- Closes a carrying grip's pocket inside the side wall of a battery cabinet, so that fingers cannot reach the cells. They must be able to curl up behind the grip's collar.
- Datum: middle of the grip's mouth, on the inside face of the 1.5 mm steel wall; y is up.
- The grip frame's mouth is 90 x 50 mm. Its collar, 93.6 x 53.6 mm, passes through a wall cut-out of 94.1 x 54.1 mm and reaches 6.5 mm inward.
- Four bosses of the frame, about 6 mm across, end 3.5 mm behind the wall at x = ±55, y = ±29. They have pilot holes for 2.9 mm tapping screws.
- The frame and wall carry the lifting load of 210 N. This part takes fingertips and the pull of the screws, which also squeeze a sponge gasket under the frame.
- The cell stack begins 39.5 mm behind the wall. At the front grips, the side cheeks of the cabinet's hinged front flap come nearer: they swing past 32.5 mm behind the wall.
- Dry room, 0 to 40 °C; 80,000 a year.

Fingers need height behind the collar, so the cup's room is larger than the mouth and sits higher. It is 96 x 72 mm and centred 8 mm up, which puts its top 19 mm above the mouth's upper edge. It is 25 mm deep, and 18.5 mm of that lies behind the collar. With a 2 mm floor the cup ends 12.5 mm short of the cell stack, and 5.5 mm short of the flap's cheeks at the front grips, so it can't be made much deeper.

I mould it in PA6-GF30 V0, a flame-retardant grade, because it lies beside cells. Walls are 2 mm with 1 degree of draft.

The 120 x 75 mm flange seats on the frame's four bosses, with 3.4 mm holes for the screws. These bosses end 3.5 mm behind the wall, so a rim rises 3.5 mm in front of the flange and meets the sheet all round the cut-out. Without it, a slot would stay open into the cabinet. The rim also gives the screws something to pull against as they squeeze the gasket.

CAD program (OpenSCAD, mm):

```openscad
// Grip cup. Closes the pocket inside the wall; its rim lies on z = 0.

$fn = 96;

SHEET = 1.5;
GRIP_L = 120;
GRIP_H = 75;
GRIP_R = 5;
GRIP_BOSS_END = 5;
GRIP_SCREWS = [for (x = [-55, 55], y = [-29, 29]) [x, y]];
CUP_ROOM = [96, 72];  // finger room behind the lip
CUP_RISE = 8;
CUP_DEPTH = 27;
CUP_WALL = 2;
CUP_R = 6;
CUP_FLOOR_R = 2;
CUP_SEAT = SHEET - GRIP_BOSS_END;
CLEAR_M3 = 3.4;
DRAFT = 1;
ROOT_R = 0.6;

w = CUP_ROOM[0];
h = CUP_ROOM[1];
waist_r = CUP_R + CUP_WALL;
steps = 24;  // facets along a fillet
eps = 0.01;

// Rounded box: a corner profile (radius, z) turned at each corner of the cup.
module corners(profile) {
    hull()
        for (x = [-1, 1], y = [-1, 1])
            translate([x * (w / 2 - CUP_R), CUP_RISE + y * (h / 2 - CUP_R), 0])
                rotate_extrude()
                    polygon(profile);
}

// Fillet from a floor at z to the drafted wall that meets it at radius r.
function floor_arc(r, z, fillet) =
    let (c = r + fillet * tan(DRAFT) - fillet / cos(DRAFT))
    [for (i = [0 : steps])
        let (a = -90 + i * (90 - DRAFT) / steps)
        [c + fillet * cos(a), z + fillet + fillet * sin(a)]];

module body() {
    floor_r = waist_r - (CUP_DEPTH + CUP_SEAT) * tan(DRAFT);
    corners(concat(
        [[0, -CUP_DEPTH]],
        floor_arc(floor_r, -CUP_DEPTH, CUP_FLOOR_R + CUP_WALL),
        [[waist_r, CUP_SEAT], [waist_r + CUP_SEAT * tan(DRAFT), 0], [0, 0]]
    ));
}

module room() {
    floor_z = CUP_WALL - CUP_DEPTH;
    corners(concat(
        [[0, floor_z]],
        floor_arc(CUP_R + floor_z * tan(DRAFT), floor_z, CUP_FLOOR_R),
        [[CUP_R, 0], [CUP_R, eps], [0, eps]]
    ));
}

module grip_outline() {
    offset(r = GRIP_R)
        square([GRIP_L - 2 * GRIP_R, GRIP_H - 2 * GRIP_R], center = true);
}

module flange() {
    translate([0, 0, CUP_SEAT - CUP_WALL])
        linear_extrude(CUP_WALL)
            difference() {
                grip_outline();
                for (p = GRIP_SCREWS)
                    translate(p)
                        circle(d = CLEAR_M3);
            }
}

// Root fillet standing on z = 0 around a wall of corner radius r.
module root(r) {
    c = r + ROOT_R / cos(DRAFT) - ROOT_R * tan(DRAFT);
    arc = [for (i = [0 : steps])
        let (a = 270 - i * (90 - DRAFT) / steps)
        [c + ROOT_R * cos(a), ROOT_R + ROOT_R * sin(a)]];
    for (i = [0 : steps - 1])
        corners([
            [0, -eps], [arc[i][0], -eps],
            arc[i], arc[i + 1],
            [0, arc[i + 1][1]]
        ]);
}

module roots() {
    intersection() {
        union() {
            translate([0, 0, CUP_SEAT])
                root(waist_r);
            translate([0, 0, CUP_SEAT - CUP_WALL])
                mirror([0, 0, 1])
                    root(waist_r - CUP_WALL * tan(DRAFT));
        }
        translate([0, 0, -CUP_DEPTH])
            linear_extrude(CUP_DEPTH)
                grip_outline();
    }
}

difference() {
    union() {
        body();
        flange();
        roots();
    }
    room();
}
```
